Each sweeper in a rental fleet carries its fleet number on the nose, where staff can read it from a distance. The plate it stands on is the part wanted.

- Datum: the centre of a flat pad on the plastic nose, 231 mm wide and 51 mm high inside its rounded edges.
- Two M5 screws at 105 mm to either side of the centre, at mid-height, go through plate and nose.
- Ultrasonic sensors sit 208 mm to either side, each in a dimple about 70 mm across at its rim. Keep the plate out of the dimples.
- The floor of the recess around the pad is about 113 mm high.
- The plate is the foremost point of the body and gets bumped; allow 100 N on an end. It also sees sun and rain.
- 300 a year.

The plate, with its screw heads, is what touches a wall first, so it should neither bend for good nor rust. I use ABS sheet, routed, drilled and painted; a flat outline needs no tool at 300 a year. It must not be laser-cut: ABS this thick melts and can catch fire, and its fumes are poisonous.

At 256 × 76 mm it overlaps the pad's flat by about 12 mm all round and hides its edge. Its ends, 128 mm from the centre, stay well clear of the sensors' dimples, which begin at about 173 mm. The corners are rounded to 10 mm, and the two holes are 5.5 mm for the M5 screws.

It is 10 mm thick. With 100 N on an end, 23 mm outside the screw, the bending stress is below 2 N/mm², so a bump leaves it straight.

The part in build123d (millimetres):

```python
"""Number plate."""

from functools import cache
from build123d import *

PLATE_W = 256
PLATE_H = 76
PLATE_T = 10
PLATE_BOLT_X = 105
CUT = Mode.SUBTRACT
LEFT, RIGHT = 1, -1
SIDES = {LEFT: "left", RIGHT: "right"}


def disc(diameter, at=(0, 0)):
    return Face(Wire.make_circle(diameter / 2, Plane(Vector(at))))


CLEAR = {3: 3.4, 4: 4.5, 5: 5.5, 6: 6.6, 8: 9, 10: 11, 16: 17}


def pierce(points, diameter):
    """Round holes in the sketch that is being drawn."""
    add([disc(diameter, p) for p in points], mode=CUT)


@cache
def make_number_plate():
    with BuildPart() as plate:
        with BuildSketch():
            RectangleRounded(PLATE_W, PLATE_H, 10)
            pierce([(s * PLATE_BOLT_X, 0) for s in SIDES], CLEAR[5])
        extrude(amount=PLATE_T)
    return plate.part


result = make_number_plate()
```
